An arm that carries a dredging head is a welded box: two side plates, 33 apart, standing on the roof of the hood. This piece closes the box at the front. Measure from the arm's hinge, forward and up. Its outer face starts at (315, 17), just ahead of the cylinder's pin, and falls forward at 42° until it meets the roof. The roof rises forward at 18° and passes through (432, −58). If the hood snags, the track on that side can pull with 3.2 kN through the arm. The cylinder loads its pin far more: at 16 MPa it pulls with 21.5 kN and pushes with 31.4 kN. The face is exposed to mud and to hands. We build 80 arms a year.

Between two parallel plates a flat strip is enough: 33 wide, 120 long, laser-cut from 6.35 S235. Even if it carried the cylinder's whole 31.4 kN alone, it would bear 31,400 / (33 × 6.35) = 150 MPa, and S235 yields at 235, so mild steel will do and the thickness serves the welds.

Web and roof meet at 60°. I leave the end square. Its inner edge touches the roof, and the outer edge stands 3.2 mm off, which opens a wedge toward the welder and saves a bevel. The length is set for that inner edge. At this size the piece goes through the tumbler, which breaks the edges that a hand meets.

CAD program (build123d, mm):

```python
"""Front web, drawn flat: X runs down its length from the upper end, and Z from the inner face to the outer."""

from math import cos, radians, sin
from build123d import *

T6 = 6.35
ROOF_FRONT = (432, -58)
ROOF_SLOPE = 18
ARM_GAP = 33
FRONT_WEB = ((315, 17), -42)


def toward(angle, length=1.0):
    return Vector(cos(radians(angle)), sin(radians(angle))) * length


def front_web():
    """It runs down to the hood's roof."""
    start, slope = FRONT_WEB
    height = (Vector(*start) + toward(slope - 90, T6) - Vector(*ROOF_FRONT)).dot(toward(ROOF_SLOPE + 90))
    return start, slope, height / sin(radians(ROOF_SLOPE - slope))


length = front_web()[2]
width = ARM_GAP
thickness = T6

with BuildPart() as bar:
    Box(length, width, thickness, align=(Align.MIN, Align.CENTER, Align.MIN))

result = bar.part
```
